A transformer's core stands on two flat steel feet. This spacer joins a foot to the clamp channel above it, at four places per unit, so 2,000 a year.

From the foot's top face, the underside of the channel's flange is 28 up. The flange is 6 thick with a 13.5 hole. An M12 × 30 bolt comes down through it with 5 mm of washers. The foot offers no access from below once it is in place.

Measured from the bolt's axis toward the tank wall, the flange ends at 21, and the foot has a 52 hole centred at 49, through which a guide pin rises. Keep clear of that hole.

Core and coils weigh about 1,100 kg. Each place takes up to a quarter, 2.7 kN, as a push when the unit stands and as a pull when it is lifted out. It works in hot oil.

Since nobody can hold a nut below, the spacer itself carries the thread. It is turned from S235 bar, tapped M12 right through, and welded to the foot.

The height is the gap, 28. Of the 30 mm bolt, 30 − 6 − 5 = 19 mm enter the thread, more than one and a half diameters. A pull of 2.7 kN on an M12 bolt's 84 mm² is 32 MPa.

The outside is 40. The guide hole's edge lies at 49 − 26 = 23, so 3 mm remain for the weld, and the whole top face stays under the flange. A push spreads over about 990 mm² at 2.7 MPa, so the wide ring serves mainly to keep the foot square and give a long weld. The upper edges are chamfered. It is primed with the foot, its thread masked.

The model, in FreeCAD:

```python
"""Foot boss."""

import FreeCAD as App
import Part
from FreeCAD import Vector

SKID_H = 100
PAN_T = 6
FLOOR_Z = SKID_H + PAN_T
PACKETS = ((150, 84), (140, 98), (120, 111), (100, 118), (70, 124))
CORE_W = PACKETS[0][0]
FOOT_T = 12
FOOT_PAD_T = 3
CUSHION_GAP = 8
FOOT_Z = FLOOR_Z + CUSHION_GAP
LOW_YOKE_Z = FOOT_Z + FOOT_T + FOOT_PAD_T + CORE_W / 2
CLAMP_H = 100
FOOT_BOSS_D = 40
FOOT_BOSS_H = LOW_YOKE_Z - CLAMP_H / 2 - FOOT_Z - FOOT_T
MOUTH = 0.3  # chamfer outside a tapped hole's thread
FOOT_THREAD_D = 12


def top_edge(shape, radius):
    """The circular edge of the given radius on the boss's top face."""
    return [
        e for e in shape.Edges
        if isinstance(e.Curve, Part.Circle)
        and abs(e.CenterOfMass.z - FOOT_BOSS_H) < 1e-4
        and abs(e.Curve.Radius - radius) < 1e-4
    ]


body = Part.makeCylinder(FOOT_BOSS_D / 2, FOOT_BOSS_H)
body = body.makeChamfer(1, top_edge(body, FOOT_BOSS_D / 2))

body = body.cut(Part.makeCylinder(FOOT_THREAD_D / 2, FOOT_BOSS_H + 2, Vector(0, 0, -1)))
result = body.makeChamfer(MOUTH, top_edge(body, FOOT_THREAD_D / 2))

Part.show(result)
```
